- Second reduction gear of a small servo, standing over the motor. Heights from the servo's underside.
- Fixed 1.0 mm pin on a boss 2.6 across (2.7 at its root) that ends at 19.8. The boss stands on a hood 5.4 across, top 17.8. A cover face at 26.5 limits the gear; end play 0.2.
- Driven at 7.2 centres by a nylon pinion: 11 teeth, module 0.25, 25°, shift +0.3, tips 3.36, from 16.5 to 18.73. Ratio 48:11, backlash 0.04. The wheel below that pinion can rise to 16.63.
- Drives, at 7.2 centres, a glass-filled nylon wheel: 38 teeth, module 0.3, 25°, shift −0.875, tips 11.44, from 23.05 to 26.4. Ratio 38:11, backlash 0.04. Under that wheel, from 18.8, is its own pinion, 6.66 across.
- 29 mN m at stall, 640 rpm, greased. 100,000 a year.

The hood stands where a hub would normally be, so the 48-tooth wheel becomes a skirt round it, with a 5.8 mm bore and 0.2 mm of air a side. Above the hood the gear closes into a bell over the pin's boss. Only from 19.9 up does it run on the pin, in a 1.03 bore 6.5 mm long, and that length limits tilt.

The neighbour's 6.66 mm pinion leaves a radius of 3.87 beside it. The bell is 7.2 across, stepping in to 5.2, and clears.

Acetal is slippery, and both mates are nylon. The upper 11 teeth take about 18 N at stall, so they have a positive shift of 0.4 for thicker roots; whether acetal bears it is to be tested. A plain shank shrouds their lower end, and a 0.15 mm collar at the top keeps them off the cover. The wheel is 1.8 thick, 0.25 short of the gear above. Three moulding gates lie sunk in its underside.

The model, in FreeCAD:

```python
"""Second gear. Its wheel hangs round the hood like a skirt, and its bell-shaped hub covers the boss of the outer pin. A shank shrouds the
pinion's lower end, and a thrust collar keeps the upper one off the cover. The model's z = 0 is the wheel's underside, 16.75 above the servo's."""

import math
import FreeCAD as App
import Part
from FreeCAD import Vector


class Stage:
    def __init__(self, module, pinion, wheel, pressure_angle, centres, shift, pinion_tip, wheel_tip, backlash):
        self.module = module
        self.pinion = pinion
        self.wheel = wheel
        self.pressure_angle = pressure_angle
        self.centres = centres
        self.shift = shift
        self.pinion_tip = pinion_tip
        self.wheel_tip = wheel_tip
        self.backlash = backlash


DRAFT = 0.5
ROOT_R = 0.3
SLIP = 0.15
CLEAR = 0.2
LEAD_IN = 0.3
PIN_CENTRES = 7.2
TIP_CLEARANCE = 0.25
STAGE_2 = Stage(0.25, 11, 48, 25, PIN_CENTRES, 0.3, 3.36, 11.96, 0.04)
STAGE_3 = Stage(0.3, 11, 38, 25, PIN_CENTRES, 0.4, 4.04, 11.44, 0.04)
GEAR_PLAY = 0.03
PIN_D = 1
OUTER_BOSS_D = 2.6
GEAR_GAP = 0.25
HOOD_TOP = 17.8
GEAR_1_Z, WHEEL_1_W, WHEEL_2_W, MESH_4_W, GEARS_TOP = 15.7, 0.8, 1.8, 4, 26.4
SKIRT_BORE, BELL_D, BELL_TOP, BELL_BORE, BELL_SEAT, HUB_2_D, HUB_2_TOP, THRUST_COLLAR_H = 5.8, 7.2, 19.2, 3, 19.9, 5.2, 21, 0.15
GATES = 3
GATE_SINK = 0.25
GATE_RECESS_D = 1.4
GATE_CIRCLE_2 = 8.3
SLOPE = math.tan(math.radians(DRAFT))
FIT = SLIP / 2  # on each side
GEAR_2_Z = GEAR_1_Z + WHEEL_1_W + GEAR_GAP
GEAR_3_Z = GEAR_2_Z + WHEEL_2_W + GEAR_GAP
WHEEL_4_TOP = GEAR_3_Z + MESH_4_W
WHEEL_3_Z = WHEEL_4_TOP + GEAR_GAP
GEAR_BORE = PIN_D + GEAR_PLAY


def boss(d, height):
    """A round boss or cored hole with draft, d across at its free end."""
    return Part.makeCone(d / 2 + 2 * SLOPE * height, d / 2, height)


def lead_in(d, depth=LEAD_IN):
    """Chamfers the mouth of a hole of that diameter."""
    mouth, throat = (d + depth) / 2, d / 2 - FIT
    return Part.makeCone(mouth, throat, depth + 2 * FIT)


def circle_at(part, z, d):
    """The round edge at that height which comes nearest to that diameter."""
    rounds = [edge for edge in part.Edges if len(edge.Vertexes) == 1 and abs(edge.CenterOfMass.z - z) < FIT / 2]
    return min(rounds, key=lambda edge: abs(edge.Length - math.pi * d))


def involute(angle):
    return math.tan(angle) - angle


def teeth(stage, count, shift, tip_d, mate_tip_d, turn):
    """Involute teeth whose flanks blend into one full arc at the root; one of them points along the angle turn."""
    module, alpha = stage.module, math.radians(stage.pressure_angle)
    base_r, tip_r = module * count / 2 * math.cos(alpha), tip_d / 2
    root_r = stage.centres - mate_tip_d / 2 - module * TIP_CLEARANCE
    half_at_base = (math.pi / 2 + 2 * shift * math.tan(alpha) - stage.backlash / module / 2) / count + involute(alpha)

    def pressure(r):
        return math.acos(min(base_r / r, 1))

    def half(r):
        return math.degrees(half_at_base - involute(pressure(r)))

    def arc_bottom(r):
        """The lowest radius of the arc that is tangent to both flanks of a gap at r."""
        gap = math.pi / count - math.radians(half(r))
        return r * (math.cos(gap) - math.sin(gap) * math.tan(math.pi / 4 - (gap + pressure(r)) / 2))

    def point(r, angle):
        return Vector(r * math.cos(math.radians(angle)), r * math.sin(math.radians(angle)), 0)

    foot_r = root_r
    for halving in range(1, 25):
        foot_r += math.copysign(module / 2 ** halving, root_r - arc_bottom(foot_r))
    radii = [foot_r + (tip_r - foot_r) * (k / 4) ** 1.5 for k in range(5)]
    pitch = 360 / count

    def flank(middle, side):
        curve = Part.BSplineCurve()
        curve.interpolate([point(r, middle + side * half(r)) for r in radii])
        return curve.toShape()

    edges = []
    for middle in (turn + k * pitch for k in range(count)):
        tip = Part.Arc(point(tip_r, middle - half(tip_r)), point(tip_r, middle), point(tip_r, middle + half(tip_r)))
        root = Part.Arc(point(foot_r, middle + half(foot_r)), point(root_r, middle + pitch / 2), point(foot_r, middle + pitch - half(foot_r)))
        edges += [flank(middle, -1), tip.toShape(), flank(middle, 1), root.toShape()]
    return Part.Face(Part.Wire(edges))


def pinion_teeth(stage, toward):
    """A stage's pinion, with a tooth toward its wheel."""
    return teeth(stage, stage.pinion, stage.shift, stage.pinion_tip, stage.wheel_tip, toward)


def wheel_teeth(stage, toward):
    """A stage's wheel, shifted to suit the centre distance, with a gap toward its pinion."""
    alpha, mean_count = math.radians(stage.pressure_angle), (stage.pinion + stage.wheel) / 2
    working_angle = math.acos(stage.module * mean_count * math.cos(alpha) / stage.centres)
    shift = (involute(working_angle) - involute(alpha)) * mean_count / math.tan(alpha) - stage.shift
    return teeth(stage, stage.wheel, shift, stage.wheel_tip, stage.pinion_tip, toward + 180 / stage.wheel)


def gate_recesses(circle_d):
    """The gate marks to sink into the underside of a wheel."""
    recesses = []
    for k in range(GATES):
        angle = 2 * math.pi * k / GATES
        centre = Vector(circle_d / 2 * math.cos(angle), circle_d / 2 * math.sin(angle), 0)
        recesses.append(Part.makeCone(GATE_RECESS_D / 2 + GATE_SINK / 2, GATE_RECESS_D / 2, GATE_SINK, centre))
    return recesses


skirt_h, bell_h, hub_h, shank_h = (z - GEAR_2_Z for z in (HOOD_TOP + GEAR_GAP, BELL_TOP, HUB_2_TOP, WHEEL_3_Z - GEAR_GAP))
seat_z, top = BELL_SEAT - GEAR_2_Z, GEARS_TOP - GEAR_2_Z

gear = wheel_teeth(STAGE_2, 0).extrude(Vector(0, 0, WHEEL_2_W))
gear = gear.fuse(boss(BELL_D, bell_h)).removeSplitter()
gear = gear.fuse(boss(HUB_2_D, hub_h)).removeSplitter()
gear = gear.makeFillet(ROOT_R, [circle_at(gear, WHEEL_2_W, BELL_D), circle_at(gear, bell_h, BELL_D), circle_at(gear, bell_h, HUB_2_D), circle_at(gear, hub_h, HUB_2_D)])

pinion = pinion_teeth(STAGE_3, 0).extrude(Vector(0, 0, top - THRUST_COLLAR_H - shank_h))
gear = gear.fuse(boss(STAGE_3.pinion_tip + CLEAR, shank_h)).removeSplitter()
gear = gear.fuse(pinion.translated(Vector(0, 0, shank_h))).removeSplitter()
gear = gear.fuse(Part.makeCylinder(OUTER_BOSS_D / 2, top)).removeSplitter()

gear = gear.cut(boss(SKIRT_BORE, skirt_h))
gear = gear.makeFillet(ROOT_R, [circle_at(gear, skirt_h, SKIRT_BORE)])
gear = gear.cut(boss(BELL_BORE, seat_z))
gear = gear.cut(Part.makeCylinder(GEAR_BORE / 2, top + 2, Vector(0, 0, -1)))
gear = gear.cut(lead_in(GEAR_BORE).translated(Vector(0, 0, seat_z)))
for recess in gate_recesses(GATE_CIRCLE_2):
    gear = gear.cut(recess)

result = gear.removeSplitter()
Part.show(result)
```
